Four of these guide the rim of a robot's turntable, for 40 a year. Datum: the disc's middle plane, on the roller's own axis.

- Disc: hard-anodised aluminium, 192 mm across and 10 mm thick. Its rim has a 3 mm flat land and 45° flanks. Its centre is 113 mm away, and an eccentric mount takes up the last hundredths.
- The land alone carries load: up to 404 N toward the roller. The flanks must catch the disc if it lifts by about half a millimetre.
- Bearing: one 608 (8 × 22 × 7 mm), centred on the middle plane.
- Its inner ring is clamped between two 12 mm collars. The lower one has an 18 mm foot, whose top is 7.5 mm below the plane.
- Room: fixed faces 9 mm below and 8.5 mm above the plane.
- Exposed on the deck, without grease.

The roller stands in the open and runs dry, so it is stainless 303, which turns freely and needs no coating that would wear off the track.

The groove's root is 33.94 mm in diameter and 4 mm wide, so the disc's 3 mm land rests on it with room at both sides. The 45° flanks start far enough out to leave 0.5 mm above and below the disc. At 44 mm outside, the roller overlaps the rim by 5 mm, which catches a lifting disc over its whole flank.

It is 16 mm wide, 1 mm clear of the face below and 0.5 mm of the one above. The bearing's seat, 21.99 mm for a press fit, is bored from below and stops at a shoulder that centres the bearing on the groove. It stays open beneath, so the 18 mm foot can reach in. Above, an 18 mm hole clears the collar. Groove and seat are turned in one chucking, so the track runs true.

CAD program (FreeCAD, mm):

```python
"""Roller."""

import FreeCAD as App
import Part
from FreeCAD import Vector

LEAD_IN = 0.5
PRESS = 0.01  # a bearing's seat is this much smaller than its ring
BEARINGS = {"608": (8, 12.5, 22, 7), "6802": (15, 17.9, 24, 5), "6804": (20, 23.8, 32, 7), "6805": (25, 28.8, 37, 7), "6902": (15, 19.2, 28, 7)}  # bore, inner ring, outside, width
DISC_D = 192
DISC_LAND = 3
ROLLER_D = 44
ROLLER_T = 16
ROLLER_PLAY, FLANK_PLAY = 0.03, 0.5  # at the disc's land, and above and below it
ROLLER_CIRCLE = 226
ROLLER_ROOT = ROLLER_CIRCLE - DISC_D - 2 * ROLLER_PLAY
GROOVE_APEX = ROLLER_ROOT / 2 - DISC_LAND / 2 - FLANK_PLAY
ROLLER_BEARING = BEARINGS["608"]
ROLLER_SEAT, ROLLER_SEAT_TOP = (ROLLER_BEARING[2] - PRESS) / 2, ROLLER_BEARING[3] / 2
ROLLER = [(ROLLER_SEAT + LEAD_IN, -ROLLER_T / 2), (ROLLER_D / 2, -ROLLER_T / 2), (ROLLER_D / 2, GROOVE_APEX - ROLLER_D / 2), (ROLLER_ROOT / 2, GROOVE_APEX - ROLLER_ROOT / 2),
          (ROLLER_ROOT / 2, ROLLER_ROOT / 2 - GROOVE_APEX), (ROLLER_D / 2, ROLLER_D / 2 - GROOVE_APEX), (ROLLER_D / 2, ROLLER_T / 2), (9, ROLLER_T / 2), (9, ROLLER_SEAT_TOP),
          (ROLLER_SEAT, ROLLER_SEAT_TOP), (ROLLER_SEAT, LEAD_IN - ROLLER_T / 2)]
outline = [Vector(x, 0, z) for x, z in ROLLER]

profile = Part.Face(Part.makePolygon(outline + outline[:1]))
part = profile.revolve(Vector(0, 0, 0), Vector(0, 0, 1), 360)

result = part
Part.show(result)
```
